This part closes the stern of an underwater vehicle's electronics hull and joins a thruster to it, 50 a year, at 3.0 MPa of sea pressure with shells designed for 4.5. From the thruster's shoulder, the thruster enters as a 95.9 mm piston 26 mm long (97.7 at its shoulder), with an O-ring and three radial M4 screws at 6.5 mm, followed by an 80 mm motor that reaches to 220 mm; a saddle for 107.95 mm round housings, with a 5 mm dowel, grips from below between 0 and 52 mm, and the hull tube starts at 95 mm, 171.45 mm outside and bored 160 mm for 36 mm (162 at its mouth), with M4 screws 6.5 mm inside its end. Both screw sets lie at 90°, 200° and 340°, and two M16 × 1.5 connectors with 27 mm plugs and an M6 zinc anode must face aft.

I turn this stepped sleeve from one bar of 6061, since a weld between neck and flange could leak.

The neck is 107.95 mm outside to suit the saddle. It is bored 98 mm at the mouth, 96 mm for the seal and 95 mm beyond, which lets the 80 mm motor into the hull. A blind hole takes the dowel and leaves 1.7 mm of wall.

At 75 mm the neck steps out to a flange 20 mm thick, which makes an aft face for the connectors. A 27 mm plug fits between the neck and the rim only at about 70 mm radius, so both ports and the anode sit there. The ports' 11 mm wire passages run on through the spigot, 1.7 mm inside its groove roots.

The 34 mm spigot has two O-rings in the hull tube. Pry slots under the shoulder help to part them, and hard anodising finishes it. The anode's M6 hole is plugged during the anodising and stays bare, since the zinc protects the sleeve only through metal contact.

The part in build123d (millimetres):

```python
"""Hull tail. Z runs forward from the thruster's shoulder, and Y points up."""

import math
from build123d import *

PITCH = {3: 0.5, 4: 0.7, 5: 0.8, 6: 1, 8: 1.25, 9: 1, 10: 1.5, 12: 1.5, 16: 1.5}
CLEAR = {3: 3.4, 4: 4.5, 5: 5.5, 6: 6.6, 8: 9, 10: 11}
STRUT_Y = (281, 935)
THRUSTER_Y = 255
SADDLE_LENGTH = 50.8
DOWEL_D = 5
DOWEL_PROUD = 2.5
NECK_STATION = STRUT_Y[0] - THRUSTER_Y  # where the saddle lies along a hull's neck, and along a can
CAN_STATION = NECK_STATION + SADDLE_LENGTH + 0.2
CAN_D = 107.95
CAN_BORE = 96
CAMERA_CAN_LENGTH = 160
LAMP_CAN_LENGTH = 110
HULL_D = 171.45
HULL_BORE = 160
GLAND_DEPTH = 2.8
GROOVE_WIDTH = 4.8
CAN_SPIGOT = 26
HULL_GROOVES = (17, 25)
HULL_SPIGOT = 34
CAP_SCREW_Z, CAP_SINK_D = 6.5, 9.4
CAP_THREAD = 9
ANODE_THREAD = 10
CAN_SCREWS = HULL_SCREWS = (90, 200, 340)  # uneven, so that a cap fits one way only; all three lie clear of the saddle
PRY_SLOT, PRY_ROOT = 3, 1.5  # height, and how far its floor lies outside the seal bore
TETHER_THREAD = 16
NECK_LENGTH, TAIL_FLANGE, TAIL_BORE, TAIL_HOLLOW = 75, 20, 95, 124
TAIL_PORT_R, TAIL_PORT_ANGLE, TAIL_PORT_DEPTH, TAIL_PASSAGE = 70, 30, 15, 11
HULL_START = NECK_LENGTH + TAIL_FLANGE
STANDING = (Align.CENTER, Align.CENTER, Align.MIN)
CUT = Mode.SUBTRACT


def polar(radius, angle):
    return radius * math.cos(math.radians(angle)), radius * math.sin(math.radians(angle))


def radial(radius, z, angles):
    """Places on a cylinder, each with its Z pointing outward."""
    return [Rot(0, 0, a) * Pos(radius, 0, z) * Rot(0, 90, 0) for a in angles]


def circle_of(radius, z, angles, flip=False):
    """Places on a bolt circle, with Z up, or down if flipped."""
    return [Pos(*polar(radius, a), z) * Rot(180 * flip, 0, 0) for a in angles]


FLIP = Rot(0, 180, 0)


def profile(points, plane=Plane.XY):
    """A sketch through the corners (u, v) or (u, v, radius)."""
    with BuildSketch(plane) as sketch:
        Polygon(*[p[:2] for p in points], align=None)
        for u, v, *radius in points:
            if radius:
                fillet(sketch.vertices().sort_by_distance((u, v))[0], radius[0])
    return sketch.sketch


def turn(points, mode=Mode.ADD):
    """Revolves the outline (radius, z), closed along the axis."""
    revolve(profile([(0, points[0][1]), *points, (0, points[-1][1])], Plane.XZ), Axis.Z, mode=mode)


def groove(root, z, width):
    """A groove in an outer diameter, down to the diameter root."""
    revolve(profile([(root / 2, z), (root / 2 + 6, z), (root / 2 + 6, z + width), (root / 2, z + width)], Plane.XZ), Axis.Z, mode=CUT)


def holes(places, d, depth=None):
    with Locations(*places):
        Hole(d / 2, depth)


def pointed_holes(places, d, depth):
    """Blind holes whose full diameter goes that deep, with a 118 degree drill point under it."""
    holes(places, d, depth)
    with Locations(*(at * Pos(0, 0, -depth) * FLIP for at in places)):
        Cone(d / 2, 0, 0.3 * d, align=STANDING, mode=CUT)


def tapped(places, d, depth):
    """Blind metric threads, drilled three pitches deeper."""
    holes(places, d, depth)
    holes(places, round(d - PITCH[d], 1), depth + 3 * PITCH[d])


def cap_screw_seats(d, z, angles):
    with Locations(*radial(d / 2, z, angles)):
        CounterSinkHole(CLEAR[4] / 2, CAP_SINK_D / 2, 18, 90)


def spigot(bore, length, z=0):
    """A piston cap's outline from its shoulder: a land for the screws, the seal diameter, a lead-in."""
    return [(bore / 2 + 0.85, z), (bore / 2 + 0.85, z + 10.5), (bore / 2 - 0.05, z + 11.5),
            (bore / 2 - 0.05, z + length - 1.5), (bore / 2 - 0.6, z + length)]


def mouth(bore, length, inside):
    """The bore for such a cap: wide past the screw holes, so that they can't nick the O-ring."""
    return [(bore / 2 + 1.5, 0), (bore / 2 + 1, 0.5), (bore / 2 + 1, 12), (bore / 2, 15), (bore / 2, length + 2), (inside / 2, length + 3)]


def cap_seal(bore, grooves, angles, z=0):
    """A piston cap's O-ring grooves and radial threads."""
    for at in grooves:
        groove(bore - 2 * GLAND_DEPTH, z + at, GROOVE_WIDTH)
    tapped(radial(bore / 2 + 0.85, z + CAP_SCREW_Z, angles), 4, CAP_THREAD)


def pry_slots(bore, z=0):
    """Two opposed slots under a piston cap's shoulder, in which a screwdriver's blade is twisted to lift it."""
    with Locations(*(Rot(0, 0, angle) * Pos(bore / 2 + PRY_ROOT, 0, z) for angle in (0, 180))):
        Box(bore, bore, PRY_SLOT, align=(Align.MIN, Align.CENTER, Align.MAX), mode=CUT)


def dowel_places(station):
    """Of the blind hole for a saddle's dowel, in a can's skin."""
    return radial(CAN_D / 2, station, (270,))


DOWEL_SEAT = (DOWEL_D + 0.2, DOWEL_PROUD + 0.2)
CAN_DOWELS, CAMERA_CAN_DOWELS, SHORT_CAN_DOWELS, TAIL_DOWELS = map(dowel_places, (CAN_STATION, CAMERA_CAN_LENGTH / 2, LAMP_CAN_LENGTH / 2, NECK_STATION))
HULL_TAIL = [(CAN_D / 2, 0), (CAN_D / 2, NECK_LENGTH, 1), (HULL_D / 2, NECK_LENGTH, 2), (HULL_D / 2, HULL_START), *spigot(HULL_BORE, HULL_SPIGOT, HULL_START)]
TAIL_MOUTH = mouth(CAN_BORE, CAN_SPIGOT, TAIL_BORE)
TAIL_RECESS = [(TAIL_BORE / 2, HULL_START), (TAIL_HOLLOW / 2, HULL_START), (TAIL_HOLLOW / 2, HULL_START + HULL_SPIGOT)]
*TAIL_PORTS, TAIL_ANODE = circle_of(TAIL_PORT_R, NECK_LENGTH, (TAIL_PORT_ANGLE, 180 - TAIL_PORT_ANGLE, 180 + TAIL_PORT_ANGLE), flip=True)

with BuildPart() as part:
    turn(HULL_TAIL)
    turn([*TAIL_MOUTH, *TAIL_RECESS], CUT)
    cap_screw_seats(CAN_D, CAP_SCREW_Z, CAN_SCREWS)
    cap_seal(HULL_BORE, HULL_GROOVES, HULL_SCREWS, HULL_START)
    pry_slots(HULL_BORE, HULL_START)
    tapped(TAIL_PORTS, TETHER_THREAD, TAIL_PORT_DEPTH)
    holes(TAIL_PORTS, TAIL_PASSAGE)
    tapped([TAIL_ANODE], 6, ANODE_THREAD)
    pointed_holes(TAIL_DOWELS, *DOWEL_SEAT)

result = part.part
```
